Where the back wall of our flight case meets its bottom, the two 6 mm plywood panels need joining and their corner needs protecting from kerbs and van floors.

Measure along the edge from its middle. Recesses for the case's two wheels begin at 357.5 on each side, and your piece must not reach into them. Both panels have holes for 4 mm blind rivets at 0 and ±200, on a line 14.5 from the case's outer corner. The fittings around it are made for edging 22 wide and 1.5 thick.

The packed case weighs about 25 kg, and hands will touch this edge. Sixty a year.

An angle does both jobs: each leg lies on one panel, and the corner takes the blows. Fluted case edging in 6063-T6 is a stock extrusion of 22 x 22 x 1.5, which matches the fittings around it. So the piece is only sawn and drilled.

It is 715 long, from one wheel recess to the other, and covers the whole free edge. Three 4.1 holes in each leg, at the middle and 200 to either side, match the panels. They lie 14.5 from the corner, 7.5 inside the leg's edge. Through the legs the rivets tie wall to bottom, so the plywood joint itself is not relied on when the 25 kg case drops off a kerb.

The profile's outer corner is bevelled by 1.5 mm, which is kinder to hands. Two shallow flutes run along each leg.

The model, in build123d:

```python
"""Back edge angle."""

from build123d import *

CASE_W = 780
CASE_H = 570
LID_H = 197
CASE_LOW = 18.5
EDGE_W = 22
EDGE_T = 1.5
RIM_H = 19
EDGE_NOSE, EDGE_FLUTES, FLUTE = 1.5, (5, 8.5), (1.6, 0.35)  # the edging's broken corner, and the two flutes along each leg
CASE_TOP = CASE_LOW + CASE_H
CASE_SEAM, HALF = CASE_TOP - LID_H, CASE_W / 2
PANEL = HALF - EDGE_T  # outer face of the plywood
RIM_RIVET = 11.5
RIVET_HOLE = 4.1
RIVET_IN = 14.5
EDGE_RIVETS, BASE_RIVETS, LID_RIVETS = (-200, 0, 200), (150, 270), (490,)
BRACE_RIVETS = [(24, RIM_RIVET), (RIVET_IN, 31), (RIVET_IN, RIM_RIVET)]
WHEEL_IN = 11.5
WHEEL_PLATE_R = 72
HOOD_R = (34, 36)
HOOD_DEPTH = 30
UP = (Align.CENTER, Align.CENTER, Align.MIN)
HERE = Location()
ALONG_X = Location(Plane.YZ)  # z along +x; sketch axes y, z
TO_MINUS_Y = Location(Plane.XZ)  # z along -y; sketch axes x, z


def outline(points, plane=Plane.XZ):
    with BuildSketch(plane) as sketch:
        with BuildLine():
            Polyline(*points, close=True)
        make_face()
    return sketch.sketch


def post(d, z0, z1, *spots, on=HERE, mode=Mode.ADD):
    with Locations(*[on * Pos(x, y, z0) for x, y in spots or [(0, 0)]]):
        Cylinder(d / 2, z1 - z0, align=UP, mode=mode)


def bore(d, z0, z1, *spots, on=HERE):
    post(d, z0, z1, *spots, on=on, mode=Mode.SUBTRACT)


WHEEL_NOTCH = (WHEEL_IN + HOOD_R[1] + 1.5, HOOD_DEPTH + 1)
EDGE_END, BRACE_Z = HALF - EDGE_W, BRACE_RIVETS[1][1]
EDGES = {"Long edge angle": (-EDGE_END, EDGE_END, EDGE_RIVETS),
         "Side edge angle": (-EDGE_END, HALF - WHEEL_PLATE_R - 1, EDGE_RIVETS),
         "Back edge angle": (WHEEL_NOTCH[1] - PANEL, PANEL - WHEEL_NOTCH[1], EDGE_RIVETS),
         "Front upright angle": (CASE_LOW + EDGE_W, CASE_SEAM - RIM_H, (*BASE_RIVETS, CASE_SEAM - BRACE_Z)),
         "Back upright angle": (CASE_LOW + WHEEL_PLATE_R + 1, CASE_SEAM - RIM_H, (*BASE_RIVETS, CASE_SEAM - BRACE_Z)),
         "Lid upright angle": (CASE_SEAM + RIM_H, CASE_TOP - EDGE_W, (CASE_SEAM + BRACE_Z, *LID_RIVETS))}
EDGE_FACE = [(EDGE_NOSE, 0), *((at + s, deep) for at in EDGE_FLUTES for s, deep in ((-FLUTE[0] / 2, 0), (0, FLUTE[1]), (FLUTE[0] / 2, 0))), (EDGE_W, 0), (EDGE_W, EDGE_T)]
EDGE_SECTION = [*EDGE_FACE, (EDGE_T, EDGE_T), *((y, x) for x, y in reversed(EDGE_FACE))]
name = "Back edge angle"

z0, z1, holes = EDGES[name]
with BuildPart() as edge:
    extrude(outline(EDGE_SECTION, Plane.XY.offset(z0)), z1 - z0)
    bore(RIVET_HOLE, 0, EDGE_T, *[(RIVET_IN, z) for z in holes], on=ALONG_X)
    bore(RIVET_HOLE, -EDGE_T, 0, *[(RIVET_IN, z) for z in holes], on=TO_MINUS_Y)

result = edge.part
```
